The lid under a drone's speed controller has to cool it as well as keep the rain out. Origin on the arm's axis under the rotor; x outward, z up.
- Housing rim: x from -70 to 62, y ±38, outer corners 18 radius, inner 3. With the gasket squeezed, the lid's face lies at z = -29.8. M4 screws at (-63, ±31.5) and (51, ±27).
- Controller: 98 x 48, centred at x = 1, flat on the lid; M3 cap screws from below at (-38, ±12) and (36, ±12), their heads bedded in sealant, as they pass through the lid.
- A plastic shroud hangs from the lid: its floor lies between z = -38 and -40, with M4 screws at (-42, ±32.5) and (26, ±32.5). It can be cut open for cooling.
- Heat: 73 W continuous. Rise over the air: 50 K at most, counting on 40 W/m²K.
- 400 a year.

At 40 W/m²K, 73 W and 50 K ask for at least 0.037 m², far more than a flat lid has. Twelve fins, 113 mm long and 14.7 high, give 12 × 2 × 113 × 14.7 = 0.040 m², and the channel floors bring it to 0.044. The rise is then 73 / (40 × 0.044) = 41.5 K.

The sink is milled from 6061 plate in two set-ups, so base and fins are one piece with no joint for the heat to cross. The fins are 1.2 mm thick with 3.6 mm gaps. They reach z = -48.5, so 8.5 mm of them stands in the open air below the shroud.

The controller's screws sit in 6 mm wells, cut through the two fins that lie over them. Pads on both sides come down to the shroud's floor. Their M4 threads are blind, so water can't follow the screws into the housing.

CAD program (CadQuery, mm):

```python
"""Heat sink. The lid of the controller's bay."""

import cadquery as cq

CLEAR = {3: 3.4, 4: 4.5, 5: 5.5, 6: 6.6, 8: 9}
PITCH = {3: 0.5, 4: 0.7, 5: 0.8, 6: 1, 8: 1.25}
TAP_DRILL = {3: 2.5, 4: 3.3, 5: 4.2, 6: 5, 8: 6.8}
BAY = (-70, 62, 38)  # controller bay: from x, to x, half width
BAY_Z = (-29, 26)
LID_SCREWS = [(x, s * y) for x, y in ((-63, 31.5), (51, 27)) for s in (-1, 1)]
SHROUD_SCREWS = [(x, y) for x in (-42, 26) for y in (-32.5, 32.5)]
ESC_SCREWS = [(x, y) for x in (-38, 36) for y in (-12, 12)]
GASKET_GAP = 0.8
LID_T = 4
FIN_X, FIN_T, FIN_PITCH, FIN_COUNT, FIN_TIP = (-68, 45), 1.2, 4.8, 12, -48.5  # 0.044 m2: at 40 W/m2 K, the controller's 73 W in loaded hover take the sink 41.5 K over the air
FIN_FIELD, PAD_X, ESC_WELL = FIN_PITCH * (FIN_COUNT - 1) + FIN_T, (-54, 40), 6  # the controller's screws lie in wells cut through two of the fins
SHROUD_WALL = 2
SHROUD_BELT = 16
SHROUD_ROWS = [(-40, [(68, 24), (52, 43), (-72, 43), (-104, 27), (-160, 22)]),  # the facets of its underside
               (-18, [(80, 28), (58, 56), (-60, 56), (-98, 44), (-160, 37)]),
               (SHROUD_BELT, [(86, 30), (60, 74), (-52, 74), (-96, 50), (-160, 42)])]


def level(z, x=0):
    """A horizontal workplane at height z."""
    return cq.Workplane("XY", origin=(x, 0, z))


def holes(z, points, d, depth):
    """Cutters for holes that run up from z."""
    return level(z).pushPoints(points).circle(d / 2).extrude(depth)


def tapped(z, points, m, depth):
    """Blind threads, with the tap drill two pitches deeper."""
    return holes(z, points, m, depth).union(holes(z, points, TAP_DRILL[m], depth + 2 * PITCH[m]))


LID_TOP = BAY_Z[0] - GASKET_GAP
SHROUD_FLOOR = SHROUD_ROWS[0][0] + SHROUD_WALL

base = LID_TOP - LID_T
lid = (
    level(base, sum(BAY[:2]) / 2)
    .rect(BAY[1] - BAY[0], 2 * BAY[2])
    .extrude(LID_T)
    .edges("|Z and >X")
    .fillet(18)
    .edges("|Z and <X")
    .fillet(3)
)
fins = (
    level(base, sum(FIN_X) / 2)
    .rarray(1, FIN_PITCH, 1, FIN_COUNT)
    .rect(FIN_X[1] - FIN_X[0], FIN_T)
    .extrude(FIN_TIP - base)
)
pads = (  # pads for the shroud
    level(base, sum(PAD_X) / 2)
    .pushPoints([(0, s * (FIN_FIELD / 2 + BAY[2]) / 2) for s in (1, -1)])
    .rect(PAD_X[1] - PAD_X[0], BAY[2] - FIN_FIELD / 2)
    .extrude(SHROUD_FLOOR - base)
)
sink = (
    lid.union(fins)
    .union(pads)
    .cut(holes(FIN_TIP, ESC_SCREWS, ESC_WELL, base - FIN_TIP))
    .cut(holes(base, LID_SCREWS, CLEAR[4], LID_T))
    .cut(holes(base, ESC_SCREWS, CLEAR[3], LID_T))
    .cut(tapped(SHROUD_FLOOR, SHROUD_SCREWS, 4, 5.2))
)

result = sink
```
